Two of these plates, 38 mm apart, make the turning arm under a drone's camera gimbal; 100 a year are needed, and one shape should serve above and below. Measured from the pan axis, they hold between them a drive of 64 mm diameter with M3 screws on a 58 mm circle at 45° to the arm, which has a 47.96 mm centring spigot at one face and a 46 mm turning flange at the other, and a 25.4 mm tube along the arm, held in 39 mm wide clamps at 47, 85 and 125 with M3 bolts 16 either side of the middle. The tube brings in 95 N of weight, balanced so that it acts on the pan axis.

Because the weight acts on the axis while the clamps lie behind it, the tube pries: about 150 N down at the clamp at 47 and 57 N up at the one at 125. The plates see 57 N × 78 mm = 4.4 N m.

Flat sheet suits that, so each plate is routed from 3 mm phenolic laminate. Even if the two bend separately, the worst section, 30 mm wide beside a window, sees about 40 MPa.

A 48.2 mm hole fits both ends of the drive: it centres on the spigot above and clears the turning flange by 1.1 mm below. That is what lets one shape serve twice.

A 68 mm disc surrounds the drive and runs into a 44 mm wide tail with 20 mm radii. Two 26 × 14 windows between the clamps save mass. A nose on the other side has a hole 45 from the axis, for a spacer that ties the plates together there.

CAD program (build123d, mm):

```python
"""Pan plate."""

import math
from functools import cache
from build123d import *

SHEET_T = 3
HALF_W, HALF_BOLT = 39, 16  # tube clamp
DRIVE_D = 64
DRIVE_PCD = 58
PLATE_HOLE = 48.2
PAN_CLAMPS = (47, 85, 125)
PAN_NOSE = 45
CLEAR = {3: 3.4, 4: 4.5, 5: 5.5, 6: 6.6}
UP = (Align.CENTER, Align.CENTER, Align.MIN)
SUB = Mode.SUBTRACT


def square(pcd):
    """Four places on a circle, at 45 degrees to the axes."""
    a = pcd / 2 / math.sqrt(2)
    return [(a, a), (-a, a), (-a, -a), (a, -a)]


def pins(points, d, length, way=(0, 0, 1), mode=Mode.ADD):
    """Cylinders that start at the points and run along way."""
    with Locations(*[Plane(p, z_dir=way).location for p in points]):
        Cylinder(d / 2, length, align=UP, mode=mode)


def holes(points, d, depth, way=(0, 0, -1)):
    pins(points, d, depth, way, SUB)


def level(points, z):
    return [(x, y, z) for x, y in points]


def contour(corners):
    """A polygon in the open sketch; a third number rounds that corner."""
    with BuildSketch() as shape:
        points = [c[:2] for c in corners]
        area = sum(a[0] * b[1] - a[1] * b[0] for a, b in zip(points, points[1:] + points[:1]))
        Polygon(*(points if area > 0 else points[::-1]), align=None)
        for c in corners:
            if len(c) > 2:
                fillet(shape.vertices().sort_by_distance((*c[:2], 0))[0], c[2])
    return shape.sketch


DRIVE_BOLTS = square(DRIVE_PCD)


def clamp_bolts(stations):
    return [(x, y) for x in stations for y in (HALF_BOLT, -HALF_BOLT)]


def link_plate(length, width, bolts, windows=(), nose=0):
    """A plate that holds a drive at the origin and runs along +x."""
    r = DRIVE_D / 2 + 2
    with BuildPart() as plate:
        with BuildSketch() as outline:
            Circle(r)
            with Locations((length / 2, 0)):
                RectangleRounded(length, width, 5)
            fillet([v for v in outline.vertices() if abs(math.hypot(v.X, v.Y) - r) < 0.01 and v.X > 0], 20)
            if nose:
                add(contour([(-20, 27), (-nose - 6, 4, 5), (-nose - 6, -4, 5), (-20, -27)]))
            Circle(PLATE_HOLE / 2, mode=SUB)
            for x, size in windows:
                with Locations((x, 0)):
                    SlotOverall(size, 14, mode=SUB)
        extrude(amount=SHEET_T)
        holes(level(DRIVE_BOLTS + bolts, SHEET_T), CLEAR[3], SHEET_T)
    return plate.part


PAN_BOLTS = clamp_bolts(PAN_CLAMPS) + [(-PAN_NOSE, 0)]


@cache
def make_pan_plate():
    return link_plate(PAN_CLAMPS[-1] + 10, HALF_W + 5, PAN_BOLTS, [((a + b) / 2, 26) for a, b in zip(PAN_CLAMPS, PAN_CLAMPS[1:])], PAN_NOSE)


result = make_pan_plate()
```
